The motor of a robot's first axis hangs inside the cast base, on four posts under a hatch. Design the plate between motor and posts.

Measure from the motor's axis. The 80 mm square motor has a 70 mm pilot, 3 high, and four holes for M5 on a 90 mm circle, at 45°; its flange is 8 thick. The posts are M6, 10 across flats, at ±20 and ±54. On the shaft, above the plate, sits a belt pulley with 67 mm flanges. Its 40 mm hub comes down to 5 mm above the motor's face. The pulley is already on the motor when the plate goes on.

All of it is lowered through an opening 86 × 140 mm. The motor weighs 3 kg and peaks at 3.8 N m; the belt pulls with up to 250 N. The room is dry and closed. 40 a year.

The plate must pass an 86 × 140 opening and hold a motor beside four posts, so it is a simple rectangle, 82 × 130 × 10 mm with 10 mm corners.

The 70 mm bore runs right through. It centres the motor's pilot, lets the 67 mm pulley flanges pass as the plate goes on, and gives the pulley's hub room, since that dips 5 mm into the plate. On the narrow sides 6 mm of metal remains.

Aluminium 6061-T6 keeps the hanging weight down. At 10 mm it gives the four M5 threads two diameters of depth. The posts' screws pass 6.6 mm holes at ±20 and ±54, outside the motor's flanks.

The outline is laser-cut. Bore and holes are then finished on the mill, because the bore sets where the pulley runs.

The part in CadQuery (millimetres):

```python
"""J1 motor plate."""

import cadquery as cq

CLEAR = {3: 3.4, 4: 4.5, 5: 5.5, 6: 6.6, 8: 9, 10: 11, 12: 13.5}
LEAD_IN = 0.5
SERVO_750 = {"pilot": 70, "pcd": 90, "m": 5}
J1_PLATE = (82, 130, 10)
J1_POSTS = [(x, y) for x in (-20, 20) for y in (-54, 54)]

w, h, t = J1_PLATE
plate = (
    cq.Workplane("XY")
    .box(w, h, t, centered=(True, True, False))
    .edges("|Z")
    .fillet(10)
)

# A bore with a lead-in.
plate = (
    plate.faces(">Z")
    .workplane(origin=(0, 0, 0))
    .hole(SERVO_750["pilot"])
    .faces("<Z")
    .edges(cq.selectors.RadiusNthSelector(-1))
    .chamfer(LEAD_IN)
)

plate = (
    plate.faces(">Z")
    .workplane(origin=(0, 0, 0))
    .polarArray(SERVO_750["pcd"] / 2, 45, 360, 4)
    .hole(SERVO_750["m"])
    .faces(">Z")
    .workplane(origin=(0, 0, 0))
    .pushPoints(J1_POSTS)
    .hole(CLEAR[6])
)

result = plate
```
